Six control surfaces on a drone each have a servo, and each servo needs a mount between two ribs; that makes 900 mounts a year. The ribs are 3 mm thick, their inner faces are 44 mm apart, and each has a slot 30.2 x 6.2 mm, centred on the servo's body. The body is 40 x 20 mm and hangs through the mount from its lugs, which take 2.2 mm tapping screws on 48 x 10 mm. Its lead leaves the shaft end through a grommet 3 mm thick and 4 mm long, 11 mm below the lugs, and this has to pass as the servo is put in. Stalled, the servo gives 1.5 N m on a 20 mm arm, so the rod pulls with 75 N about 20 mm above the mount.

I use 6 mm plywood, laser-cut: it suits the ribs' slots and gives the tapping screws depth in 1.6 mm pilot holes. The tray is 64 mm long and 44 wide, so it fills the bay. Over the middle 30 mm it is 3 mm wider on each side. These tabs pass through the ribs' slots and lock the tray in place.

Glue alone could carry the load. Outside the slots there are about 34 x 6 mm of edge on each side, 400 mm² in all, so 75 N is under 0.2 MPa of direct shear. The tipping moment adds about as much again. The rod also pulls 20 mm to one side of the shaft, so the rib on that side takes up to 75 x 42 / 44 = 72 N, or 0.35 MPa. With the tipping, which acts mostly at right angles to it, that makes about 0.4 MPa, still little for wood glue.

The opening is 40.6 x 20.6 mm, 0.3 mm clear all round. At the shaft end a notch 3.2 mm wide runs 7.7 mm further, so the grommet slips through, with the lead fed in first and bent down behind it.

The part in FreeCAD (millimetres):

```python
"""Servo tray. The notch lets the servo's grommet pass, with the lead fed in first and bent down behind it.

The origin is on the servo's shaft, halfway through the plywood; the middle of the servo's body is 10 along x.
"""

import FreeCAD as App
import Part
from FreeCAD import Vector

PLAY = 0.2
PLY = 3
PLY_THICK = 6
SMALL_PILOT = 1.6
SERVO_BACK = 10
SERVO_BAY = 44
TRAY, TRAY_TAB, SERVO_LEAD, SERVO_GROMMET = 64, 30, (4, -11), 3  # length, level and diameter of the lead's grommet
SIDES = (1, -1)  # both ways from the middle


def about(x, y, wide, high, radius=0.0):
    box = Part.makeBox(wide, high, PLY_THICK, Vector(x - wide / 2, y - high / 2, -PLY_THICK / 2))
    if radius:
        upright = [e for e in box.Edges if e.BoundBox.ZLength > PLY_THICK / 2]
        box = box.makeFillet(radius, upright)
    return box


def disc(x, y, d):
    return Part.makeCylinder(d / 2, PLY_THICK, Vector(x, y, -PLY_THICK / 2))


def plate(shapes, cuts):
    """A flat piece about z = 0: the shapes, less the cuts."""
    return shapes[0].multiFuse(shapes[1:]).removeSplitter().cut(cuts).removeSplitter()


SERVO_SCREWS = [(SERVO_BACK + sx * 24, sy * 5) for sx in SIDES for sy in SIDES]  # standard servo, 48 x 10

shape = [about(SERVO_BACK, 0, TRAY, SERVO_BAY), about(SERVO_BACK, 0, TRAY_TAB, SERVO_BAY + 2 * PLY)]
notch = about(SERVO_BACK - 20, 0, 2 * (SERVO_LEAD[0] + 4), SERVO_GROMMET + PLAY, 1)

result = plate(shape, [about(SERVO_BACK, 0, 40.6, 20.6), notch, *(disc(x, y, SMALL_PILOT) for x, y in SERVO_SCREWS)])
Part.show(result)
```
